At the bottom of a robot's lift, a beam ties two guide columns together and holds the lower end of the ball screw. 40 a year.
Datum: screw axis, z 0 on the floor plate, x across, mm.
- Columns' inner faces at x ±87. Each is held by two M8 screws at y −2 and 18 and located by a 6 mm dowel at y 8, all at z 12.5.
- Floor plate: M8 threads, 104 × 30 pattern about the axis.
- Bearing 15 × 32 × 9 on the screw; it must slide endways as the screw warms.
- Holding brake Ø56 × 14 directly above the bearing, four M3 screws on a 46 circle; its lead leaves toward +y at z 18.
- The nut comes down to z 31. The carriage passes at y −40; the heads of its M8 screws, at x ±14, stand out to y −32 and come down to z 16.5.
- Load: 400 N down, 800 N sideways.

Bearing, brake and both columns must be true to one axis, so I mill them into one block of 6061-T6, 174 × 62 × 25 mm. The length is the gap between the columns, and the front face at y −31 stays 9 mm clear of the carriage's plate, but only 1 mm clear of its screw heads, so it can't come further forward.

The height is a stack: 11 mm for the bearing's seat and 14 mm for the brake, which ends flush with the top. That leaves 6 mm under the nut. The bearing has 1 mm of room above and below, and its seat is 0.02 mm over size, so the outer ring can slide.

The brake sits in a 56.1 mm bore and screws to the ledge round the bearing. The ends have M8 threads 22 mm deep and a reamed dowel hole between them, so the dowels set the position and the screws only clamp. Four 9 mm holes take the floor screws, and a 6 mm side hole lets the brake's lead out.

CAD program (build123d, mm):

```python
"""Foot beam."""

import math
from functools import cache
from typing import NamedTuple
from build123d import *

CLEARANCE = 35
FLOOR_T = 8
FLOOR_Z = CLEARANCE + FLOOR_T
ARM_Y = -270
MAST_D = 176
MAST_FLAT = 6
CARRIAGE = (274, 120, 15)
GUIDE_X = 112
GUIDE_H = 28
COLUMN = (50, 40, 434)
CARRIAGE_Y = ARM_Y + MAST_D / 2 - MAST_FLAT
COLUMN_Y = CARRIAGE_Y + CARRIAGE[2] + GUIDE_H
SPINDLE_Y = CARRIAGE_Y + CARRIAGE[2] + 40
BEAM_W, BEAM_FRONT, BEAM_SCREW_PITCH, BEAM_DOWEL = 2 * GUIDE_X - COLUMN[0], -31, 20, (6, 14)
FOOT_BEAM_T, FOOT_BEAM_SCREWS = 25, (104, 30)
SCREW_BRAKE = (56, 14)
SCREW_BRAKE_PCD = 46
SCREW_BRAKE_LEAD_Z = 61
FLOATING_BEARING = (15, 32, 9)
EASY = 0.1
PRESS = 0.03
SNUG = 0.02
PITCH = {2.5: 0.45, 3: 0.5, 4: 0.7, 5: 0.8, 6: 1, 8: 1.25, 10: 1.5}
CLEAR = {2.5: 2.9, 3: 3.4, 4: 4.5, 5: 5.5, 6: 6.6, 8: 9}
DOWN = (0, 0, -1)
SOUTH = (0, -1, 0)


class Drilled(NamedTuple):
    """A hole: mouth, direction, drill and its depth; thread and its depth; countersink; reamed size; flat floor."""

    at: tuple
    along: tuple
    d: float
    depth: float
    tap: float = 0
    tap_depth: float = 0
    sink: float = 0
    ream: float = 0
    flat: bool = False


def grid(pitch_x, pitch_y, z=0, centre=(0, 0)):
    return [(centre[0] + i * pitch_x / 2, centre[1] + k * pitch_y / 2, z) for i in (-1, 1) for k in (-1, 1)]


def polar(radius, angle, z=0):
    return (radius * math.cos(math.radians(angle)), radius * math.sin(math.radians(angle)), z)


def circle(pcd, count, z=0, start=0):
    return [polar(pcd / 2, start + 360 * k / count, z) for k in range(count)]


def plain(d, spots, along, depth, sink=0):
    return [Drilled(at, along, d, depth, sink=sink) for at in spots]


def reamed(d, spots, along, depth):
    return [Drilled(at, along, round(d) - 0.25, depth + 1, ream=d) for at in spots]


def tapped(size, spots, along, depth):
    """Thread to depth, drilled three pitches further; through a wall, depth runs past it."""
    return [Drilled(at, along, round(size - PITCH[size], 2), depth + 3 * PITCH[size], size, depth) for at in spots]


def drill(holes):
    """Cuts the holes from the part being built, with their drill points."""
    cutters = []
    for h in holes:
        r = (h.ream or h.d) / 2
        side = [(h.tap / 2, 0), (h.tap / 2, h.tap_depth), (r, h.tap_depth)] if h.tap else [(r, 0)]
        if h.sink:
            side = [(h.sink / 2 + 1, -1), (r, h.sink / 2 - r)]
        outline = [(0, side[0][1]), *side, (r, h.depth), (0, h.depth + (0 if h.flat else 0.6 * r))]
        half = Face(Wire.make_polygon([(x, 0, z) for x, z in outline]))
        cutters.append(Solid.revolve(half, 360, Axis.Z).moved(Location(Plane(h.at, z_dir=h.along))))
    add(cutters, mode=Mode.SUBTRACT)


def half_section(corners):
    """Corners (diameter, z) or (diameter, z, chamfer) as a polygon of (radius, z)."""
    spots = [Vector(c[0] / 2, c[1]) for c in corners]
    outline = []
    for k, (corner, here) in enumerate(zip(corners, spots)):
        beside = (spots[k - 1], spots[(k + 1) % len(spots)])
        outline += [here + (other - here).normalized() * corner[2] for other in beside] if len(corner) > 2 else [here]
    return [(v.X, v.Y) for v in outline]


def turned(corners, mode=Mode.ADD):
    """Revolves a half section about z into the part being built."""
    with BuildSketch(Plane.XZ) as half:
        Polygon(*half_section(corners), align=None)
    revolve(half.sketch.faces(), Axis.Z, mode=mode)


def slab(width, length, z0, z1, radius=0, centre=(0, 0), mode=Mode.ADD):
    """Extrudes a rectangle, with round corners if it has a radius."""
    with BuildSketch(Plane.XY.offset(z0)) as outline:
        with Locations(centre):
            RectangleRounded(width, length, radius) if radius else Rectangle(width, length)
    extrude(outline.sketch, z1 - z0, mode=mode)


FOOT_BEAM_Y = (BEAM_FRONT, -BEAM_FRONT)


def foot_beam_spots(z, y=0):
    return grid(*FOOT_BEAM_SCREWS, z, (0, y + sum(FOOT_BEAM_Y) / 2))


def seat_section(d, z0, z1, lead_in=0.5):
    """A bore from its mouth at z0."""
    return [(0, z0), (d + 2 * lead_in, z0), (d, z0 + math.copysign(lead_in, z1 - z0)), (d, z1), (0, z1)]


BEAM_SCREW_Y = [COLUMN[1] / 2 + k * BEAM_SCREW_PITCH / 2 for k in (-1, 1)]  # from the column's front


def beam_dowel_spot(k, t, inward=0):
    """Beams have the ball screw at their origin."""
    return (k * (BEAM_W / 2 - inward), COLUMN_Y - SPINDLE_Y + COLUMN[1] / 2, t / 2)


def beam_end_holes(t):
    screws = [h for k in (-1, 1) for h in tapped(8, [(k * BEAM_W / 2, COLUMN_Y - SPINDLE_Y + y, t / 2) for y in BEAM_SCREW_Y], (-k, 0, 0), 22)]
    return screws + [h for k in (-1, 1) for h in reamed(BEAM_DOWEL[0] - PRESS, [beam_dowel_spot(k, t)], (-k, 0, 0), BEAM_DOWEL[1] / 2 + 1)]


SCREW_BRAKE_Z = FOOT_BEAM_T - SCREW_BRAKE[1]


def screw_brake_spots(z):
    return circle(SCREW_BRAKE_PCD, 4, z, 45)


def foot_beam_holes():
    lead = (0, FOOT_BEAM_Y[1], SCREW_BRAKE_LEAD_Z - FLOOR_Z)
    return (plain(CLEAR[8], foot_beam_spots(FOOT_BEAM_T), DOWN, FOOT_BEAM_T + 1) + tapped(3, screw_brake_spots(SCREW_BRAKE_Z), DOWN, 6)
            + beam_end_holes(FOOT_BEAM_T) + plain(6, [lead], SOUTH, FOOT_BEAM_Y[1] - SCREW_BRAKE[0] / 2 + 2))


@cache
def make_foot_beam():
    with BuildPart() as beam:
        slab(BEAM_W, FOOT_BEAM_Y[1] - FOOT_BEAM_Y[0], 0, FOOT_BEAM_T, centre=(0, sum(FOOT_BEAM_Y) / 2))
        turned(seat_section(SCREW_BRAKE[0] + EASY, FOOT_BEAM_T, SCREW_BRAKE_Z), Mode.SUBTRACT)
        turned(seat_section(FLOATING_BEARING[1] + SNUG, 0, SCREW_BRAKE_Z), Mode.SUBTRACT)
        drill(foot_beam_holes())
    return beam.part


result = make_foot_beam()
```
